- Job: close the rear end of a conveyor's chain room and hold one end of the carton stop.
- Datum: lower outer corner of the conveyor's side; x inward, z up.
- Conveyor side: an L of 3 mm sheet, foot 60 mm wide, web 154 mm high. This part goes on its end.
- Chain shield: 1.5 mm sheet, its far face at x = 61.5.
- Chain guard: top at z = 157.
- Carton stop: 3 mm sheet against the rear face, two M4 screws from the rear at x = 14, z = 90 and 147. No access from inside once the chain is guarded.
- An earth stud is welded on at x = 35, z = 30.
- Load: a 16 kg carton arriving at 0.25 m/s, shared with the stop's other end.
- 200 a year.

A carton brings ½ × 16 × 0.25² = 0.5 J, shared between the stop's two ends. Plain 3 mm DC01, the same thickness as the side it is welded to, is ample and welds without burning through. It is laser cut and needs no bend.

It measures 63 × 157 mm. The width covers the side's foot and the chain shield with 1.5 mm to spare for a weld, and the height comes level with the guard's top, so no gap is left to the chain. The corners are rounded to 2 mm.

The stop must come off from the rear alone. A thread cut in 3 mm sheet would have only about four turns, so the two holes are 6 mm, for M4 rivet nuts. The area round the earth stud stays plain.

CAD program (FreeCAD, mm):

```python
"""Right rear plate.

The brief's datum corner lies at x = 330, z = 365 here, and x runs outward, not inward; the rear face is y = 3."""

import FreeCAD as App
import Part
from FreeCAD import Vector

Y = Vector(0, 1, 0)
LEG_Z = (45, 365)
SIDE_T = 3
RIGHT_X = 327
GUARD_X = 267
GUARD_Z = (470, 522)
STOP_Z = (497, 577)
STOP_FOOT = 445
RIVET_NUT = {4: (6, 10.5), 5: (7, 12), 8: (11, 16)}  # with small countersunk head: hole, length


def nut_holes(points, along, m, depth):
    return [Part.makeCylinder(RIVET_NUT[m][0] / 2, depth, Vector(*p), along) for p in points]


OUTER_X = RIGHT_X + SIDE_T
RIGHT_STOP_HOLES = nut_holes([(RIGHT_X - 11, SIDE_T, z) for z in (STOP_FOOT + 10, STOP_Z[0] + 15)], -Y, 4, SIDE_T)

plate = Part.makeBox(OUTER_X - GUARD_X, SIDE_T, GUARD_Z[1] - LEG_Z[1], Vector(GUARD_X, 0, LEG_Z[1]))
plate = plate.makeFillet(2, [e for e in plate.Edges if abs(e.BoundBox.YLength - SIDE_T) < 0.01])
plate = plate.cut(RIGHT_STOP_HOLES)

result = plate
Part.show(result)
```
